- First link of a wafer robot's arm, with a belt inside. Datum: top face z = 0, shoulder axis x = 0, elbow axis x = 170 ± 0.05.
- Shoulder: stands on a bearing's inner ring (20 mm bore, six M3 on 28) at z = −52. The 70 mm outer ring, also up to z = −52, and the turret, up to z = −55, stay still.
- A fixed 16 mm post rises through the shoulder to z = −9, with an 86 mm pulley.
- Belt centred at z = −22.5; elbow pulley 45 mm; adjustable idler, 22 mm, at (106, 27).
- Elbow: bearing 70 × 12, standing 3 proud, six M3 on 57. A plate at z = −35 carries the next fixed post.
- A 5 mm turret pin at radius 42, up to z = −49, ends the swing at ±79°; at mid-swing it stands 115° from the link.
- The twin arm's shoulder is 130 mm away.
- A 2 mm bundle of wires runs from the top of the shoulder's post to the foot of the next, between the belt's strands; its two clips need M3 threads in the roof at (92, −11) and (132, −11).
- The elbow carries about 5 kg and 10 N m.
- High vacuum; 300 a year.

The shoulder pulley has to go in from above, onto its post, while the belt, idler and elbow pulley go in from below. So the link gets two pockets: one open at the top of the root, one open under the tip. They overlap between the joints, where the belt passes through. Both are milled from 6061-T6 plate, which needs no tooling and has no pores to trap gas.

In plan it tapers from 63 to 43 mm radius. The root leaves 4 mm to the twin arm. Round the tip pocket the wall is 8.5 mm, and the roof over the belt is 15 mm thick, which gives the elbow bearing a seat 9 deep with 6 mm of thread below.

At the shoulder a 19.98 mm spigot centres the arm in the bearing, and a 71.5 mm recess clears the still outer ring. An arc-shaped groove underneath, 6 mm wide, runs over the turret pin and ends the swing, so the stop needs no extra piece.

The part in CadQuery (millimetres):

```python
"""Upper arm."""

import math
import cadquery as cq

LINK = 170  # both links of an arm
SWING = 78  # each way from mid-swing, where the link points straight away from the twin arm's shoulder
DOWEL = (5, 16)
WIRE_CLIP = dict(name="Wire clip", width=6, thick=0.4, bend=0.3, reach=5, m=3, screw=4)  # ETFE P-clip, for vacuum
ARM_BUNDLE = 2
LINK_POST = dict(m=3, length=15, stud=6, flats=5.5, deep=6)
LINK_WIRE_Y = -5
UPPER_CLIP_X = (92, 132)
SHAFT_PLAY = 0.02  # a shaft is so much under the bores on it
TURRET_TOP = 601
SHOULDER_R = 63
ELBOW_R = 43
UPPER_Z, UPPER_CHAMFER = (617, 656), 5
JOINT_GAP = 1
LINK_BODY, LINK_WALL, LINK_SCREW_INSET = 35, 8.5, 4.5  # the rest of a link's height is its under cover
COVER_SCREW_LINE, COVER_SCREWS, COVER_RIM, COVER_T, COVER_PROUD = (50, 43.5, 43), 14, 4.5, 2.5, 0.5  # line: two radii and their distance
JOINT_BEARING = dict(bore=20, outside=70, width=12, pitch=41.5, roller=4.8)
JOINT_INNER_CIRCLE = 28
JOINT_OUTER_CIRCLE = 57
JOINT_SEAT = 9
JOINT_ROOF = 15
IDLER_ROOF = 11
JOINT_PROUD = JOINT_BEARING["width"] - JOINT_SEAT
STOP_R, STOP_ANGLE, STOP_GROOVE, SWING_OVER = 42, 115, (6, 5.5), 1  # a pin in the turret ends a shoulder's swing in a groove so wide and deep
UPPER_FLOOR = 619.5
UPPER_TEETH, UPPER_BELT, UPPER_IDLER_X = (52, 26), 540, 106
IDLER_D = 22
IDLER_SCREWS = (-18, -27)
STEM_D = 16
PITCH = 5
BELT_BACK = 1.17
CLEARANCE = {1.6: 1.8, 2: 2.4, 3: 3.4, 4: 4.5, 5: 5.5, 6: 6.6}
COARSE = {1.6: 0.35, 2: 0.4, 3: 0.5, 4: 0.7, 5: 0.8, 6: 1, 10: 1.5}
COUNTERBORE = {2: 4.2, 3: 5.8, 4: 7.5, 5: 9.5, 6: 11}
SINK = {3: 4.5, 4: 4.4, 5: 6, 6: 6.5}  # the usual depth of a counterbore
UP, DOWN = 1, -1


def polar(r, angle):
    a = math.radians(angle)
    return (r * math.cos(a), r * math.sin(a))


def circle(d, count, start=0):
    return [polar(d / 2, start + 360 * k / count) for k in range(count)]


def about(centre, points):
    return [(centre[0] + x, centre[1] + y) for x, y in points]


def turned(profile):
    """Revolves (diameter, height) about z."""
    return cq.Workplane("XZ").polyline([(d / 2, z) for d, z in profile]).close().revolve()


def disc(d, z0, z1, points=((0, 0),)):
    return cq.Workplane("XY", origin=(0, 0, z0)).pushPoints(list(points)).circle(d / 2).extrude(z1 - z0)


def teardrop(r0, r1, length, z=0, grow=0):
    """Round two circles, at the origin and at x = length, from the far end of the first."""
    r0, r1 = r0 + grow, r1 + grow
    s = (r0 - r1) / length
    c = math.sqrt(1 - s * s)
    q = r0 * math.sqrt(0.5)
    return (
        cq.Workplane("XY", origin=(0, 0, z))
        .moveTo(-r0, 0)
        .threePointArc((-q, -q), (r0 * s, -r0 * c))
        .lineTo(length + r1 * s, -r1 * c)
        .threePointArc((length + r1, 0), (length + r1 * s, r1 * c))
        .lineTo(r0 * s, r0 * c)
        .threePointArc((-q, q), (-r0, 0))
        .close()
    )


def tap(points, z, m, depth, way):
    """A blind thread; its core hole runs two pitches further."""
    core, end = m - COARSE[m], depth + 2 * COARSE[m]
    hole = turned([(0, 0), (m, 0), (m, way * depth), (core, way * depth), (core, way * end), (0, way * (end + 0.3 * core))]).val()
    return cq.Workplane("XY", origin=(0, 0, z)).pushPoints(points).eachpoint(lambda loc: hole.moved(loc), True)


def pitch_r(teeth):
    return teeth * PITCH / (2 * math.pi)


def belt_length(wheels):
    """The pitch line, anticlockwise round wheels (x, y, radius; negative on the belt's back)."""
    normals, length = [], 0
    for (x0, y0, r0), (x1, y1, r1) in zip(wheels, wheels[1:] + wheels[:1]):
        normals.append(math.atan2(y1 - y0, x1 - x0) - math.acos((r0 - r1) / math.hypot(x1 - x0, y1 - y0)))
        length += math.sqrt((x1 - x0) ** 2 + (y1 - y0) ** 2 - (r0 - r1) ** 2)
    for k, (_, _, r) in enumerate(wheels):
        length += abs(r) * ((math.copysign(1, r) * (normals[k] - normals[k - 1])) % math.tau)
    return length


def two_wheels(teeth, second):
    return [(0, 0, pitch_r(teeth[0])), (*second, pitch_r(teeth[1]))]


def idled_wheels(teeth, centres, length, idler_x):
    """Root pulley, tip pulley, and the idler where it takes up a belt of that length."""
    y0, y1 = 0, 2 * IDLER_D
    for _ in range(30):
        y = (y0 + y1) / 2
        wheels = two_wheels(teeth, (centres, 0)) + [(idler_x, y, -IDLER_D / 2 - BELT_BACK)]
        y0, y1 = (y, y1) if belt_length(wheels) > length else (y0, y)
    return wheels


UPPER_WHEELS = idled_wheels(UPPER_TEETH, LINK, UPPER_BELT, UPPER_IDLER_X)


def clip_arm(d, size=WIRE_CLIP):
    """From a P-clip's screw to the middle of its bundle."""
    return d / 2 + size["reach"]


JOINT_SCREWS = circle(JOINT_INNER_CIRCLE, 6)
COVER_LINE = teardrop(*COVER_SCREW_LINE).val()
COVER_SCREW_SPOTS = [COVER_LINE.positionAt(k / COVER_SCREWS).toTuple()[:2] for k in range(COVER_SCREWS)]


def under_screws(root_r, tip_r, along):
    """Round the tip of a link, and at the given distances from the root along both flanks."""
    s = (root_r - tip_r) / LINK
    flank = [(x, side * (root_r - LINK_SCREW_INSET - s * x) / math.sqrt(1 - s * s)) for x in along for side in (-1, 1)]
    return flank + [(LINK + tip_r - LINK_SCREW_INSET, 0)]


UPPER_UNDER_SCREWS = under_screws(SHOULDER_R, ELBOW_R, (60, 117, 131, 172))

hub, floor = TURRET_TOP + JOINT_GAP - UPPER_Z[1], UPPER_FLOOR - UPPER_Z[1]
arm = teardrop(SHOULDER_R, ELBOW_R, LINK, -LINK_BODY).extrude(LINK_BODY)
arm = arm.faces(">Z").edges().chamfer(UPPER_CHAMFER)
arm = arm.union(disc(2 * SHOULDER_R, hub, -LINK_BODY))

# The underside stands on a joint bearing: a skirt round the outer ring, and a boss on the inner one.
face = hub + JOINT_PROUD - JOINT_GAP
spigot_d = JOINT_BEARING["bore"] - SHAFT_PLAY
arm = (
    arm.cut(disc(JOINT_BEARING["outside"] + 1.5, hub, face + 1))
    .union(disc(36, face, face + 1))
    .union(turned([(0, face), (spigot_d, face), (spigot_d, face - 1.6), (spigot_d - 0.8, face - 2), (0, face - 2)]))
    .cut(disc(STEM_D + 1, hub, 0))
)

half = SWING + SWING_OVER - math.degrees((STOP_GROOVE[0] - DOWEL[0]) / 2 / STOP_R)
inner, outer = STOP_R - STOP_GROOVE[0] / 2, STOP_R + STOP_GROOVE[0] / 2
groove = (
    cq.Workplane("XY", origin=(0, 0, hub))
    .moveTo(*polar(outer, STOP_ANGLE - half))
    .threePointArc(polar(outer, STOP_ANGLE), polar(outer, STOP_ANGLE + half))
    .tangentArcPoint(polar(inner, STOP_ANGLE + half), relative=False)
    .threePointArc(polar(inner, STOP_ANGLE), polar(inner, STOP_ANGLE - half))
    .tangentArcPoint(polar(outer, STOP_ANGLE - half), relative=False)
    .close()
    .extrude(STOP_GROOVE[1])
)
arm = arm.cut(groove)

cover_seat = COVER_PROUD - COVER_T
arm = arm.cut(teardrop(*COVER_SCREW_LINE, z=cover_seat, grow=COVER_RIM + 0.2).extrude(-cover_seat))
arm = arm.cut(teardrop(*COVER_SCREW_LINE, z=floor, grow=-COVER_RIM).extrude(-floor))

# The belt's room from below, with the seat of the idler.
room = (
    teardrop(SHOULDER_R, ELBOW_R, LINK, -LINK_BODY, -LINK_WALL)
    .extrude(LINK_BODY - JOINT_ROOF)
    .cut(disc(2 * SHOULDER_R, -LINK_BODY, -JOINT_ROOF))
    .edges("|Z")
    .edges("<X")
    .fillet(5)
)
x, y, _ = UPPER_WHEELS[2]
idler_seat = (
    cq.Workplane("XY", origin=(x, y - 13, -JOINT_ROOF))
    .rect(14.2, 48)
    .extrude(JOINT_ROOF - IDLER_ROOF)
    .edges("|Z")
    .fillet(3.5)
)
clip_spots = [(along, LINK_WIRE_Y - clip_arm(ARM_BUNDLE)) for along in UPPER_CLIP_X]
arm = (
    arm.cut(room)
    .cut(idler_seat)
    .cut(tap([(x, y + dy) for dy in IDLER_SCREWS], -IDLER_ROOF, 3, 7, UP))
    .cut(tap(clip_spots, -JOINT_ROOF, 3, LINK_POST["stud"] + 1, UP))
)

# For the outer ring of a joint bearing, in a roof whose top is z = 0.
elbow = (LINK, 0)
arm = (
    arm.cut(disc(JOINT_BEARING["outside"], -JOINT_SEAT, 0, [elbow]))
    .cut(disc(48, -JOINT_ROOF, 0, [elbow]))
    .cut(disc(3, -JOINT_ROOF, -JOINT_SEAT, about(elbow, circle(JOINT_OUTER_CIRCLE, 6, 30))))
)

arm = (
    arm.cut(disc(CLEARANCE[3], hub, floor, JOINT_SCREWS))
    .cut(disc(COUNTERBORE[3], floor - SINK[3], floor, JOINT_SCREWS))
    .cut(tap(COVER_SCREW_SPOTS, cover_seat, 3, 6.5, DOWN))
    .cut(tap(UPPER_UNDER_SCREWS, -LINK_BODY, 3, 7, UP))
)

result = arm
```
